Each pivot pin at a robot's elbow has a 50 mm bore right through it. The inner end opens into the bearings' grease room; the outer end must be closed by your part. The bore opens into a recess in the pin's outer face, 112 mm across and 5 mm deep, and nothing may stand proud of that face.

The cap has to keep grease in while the joint is being greased, and keep dust and hose water out. It carries no other load. It only comes off when the pin itself has been taken out, so the fitter can then reach it from the inner end. Two per robot make 300 a year.

With no load to carry and hardly any need to remove it, a press fit will do, and it saves screws, threads and a gasket. The plug is 50.09 mm across in a 50 mm bore and 12 mm long. That tight ring of contact holds the cap and seals the grease. A 1 mm chamfer starts it straight.

The disc is 5 mm thick, as deep as the recess, so it finishes flush and stops the plug at the right depth. At 106 mm it leaves 3 mm of gap all round, and so only the plug locates the cap.

I turn it in one piece from C45 bar and leave it bright, so its outer face needs grease against rust. When the pin is out, a drift through the bore pushes the cap off from behind.

The model, in build123d:

```python
"""Elbow cap. z = 0 is the disc's underside, on the floor of the pin's recess; the pin's outer face is at z = 5, and the plug points to -z."""

import math
from build123d import *

ELBOW_CAP_D = 106
ELBOW_CAP_T = 5
ELBOW_CAP_BORE = 50
ELBOW_CAP_PRESS = 0.09
HERE = Location()


def outline(points, at=HERE):
    """A face through points (u, v) or (u, v, corner radius), lying on at and looking along its z."""
    spots, runs = [Vector(p[0], p[1]) for p in points], []
    for k, here in enumerate(spots):
        a, b = (spots[k - 1] - here).normalized(), (spots[(k + 1) % len(spots)] - here).normalized()
        radius, half = (points[k] + (0,))[2], math.radians(a.get_angle(b)) / 2
        back = radius / math.tan(half)
        runs.append((here + a * back, here + (a + b).normalized() * radius * (1 / math.sin(half) - 1), here + b * back) if radius else (here,))
    edges = []
    for run, following in zip(runs, runs[1:] + runs[:1]):
        edges += [Edge.make_three_point_arc(*run)] if len(run) == 3 else []
        edges.append(Edge.make_line(run[-1], following[0]))
    face = Face(Wire(edges))
    return (face if face.normal_at().Z > 0 else Face(Wire([e.reversed() for e in edges[::-1]]))).moved(at)


def spun(section, at=HERE, mode=Mode.ADD):
    """Revolves a half section of points (diameter, height) or (diameter, height, corner radius) about the z axis of at."""
    revolve(outline([(p[0] / 2, *p[1:]) for p in section], at * Rot(90, 0, 0)), Axis(at), mode=mode)


def chamfered(section):
    """Replaces each point (diameter, height, chamfer) by the two ends of its chamfer."""
    points = []
    for k, (d, z, *size) in enumerate(section):
        for other in (section[k - 1], section[(k + 1) % len(section)]) if size else ():
            step = size[0] / math.hypot((other[0] - d) / 2, other[1] - z)
            points.append((d + (other[0] - d) * step, z + (other[1] - z) * step))
        points += [] if size else [(d, z)]
    return points


FEATURES = []  # each machined feature as it is modelled


def noted(kind, **sizes):
    FEATURES.append(dict(kind=kind, **sizes))


def turned(section):
    """A piece turned about z from bar: points (diameter, height) or (diameter, height, chamfer)."""
    noted("turned", section=chamfered(section))
    spun(chamfered(section))


plug = ELBOW_CAP_BORE + ELBOW_CAP_PRESS
with BuildPart() as cap:
    turned([(0, -12), (plug, -12, 1), (plug, 0), (ELBOW_CAP_D, 0, 0.3), (ELBOW_CAP_D, ELBOW_CAP_T, 1), (0, ELBOW_CAP_T)])

result = cap.part
```
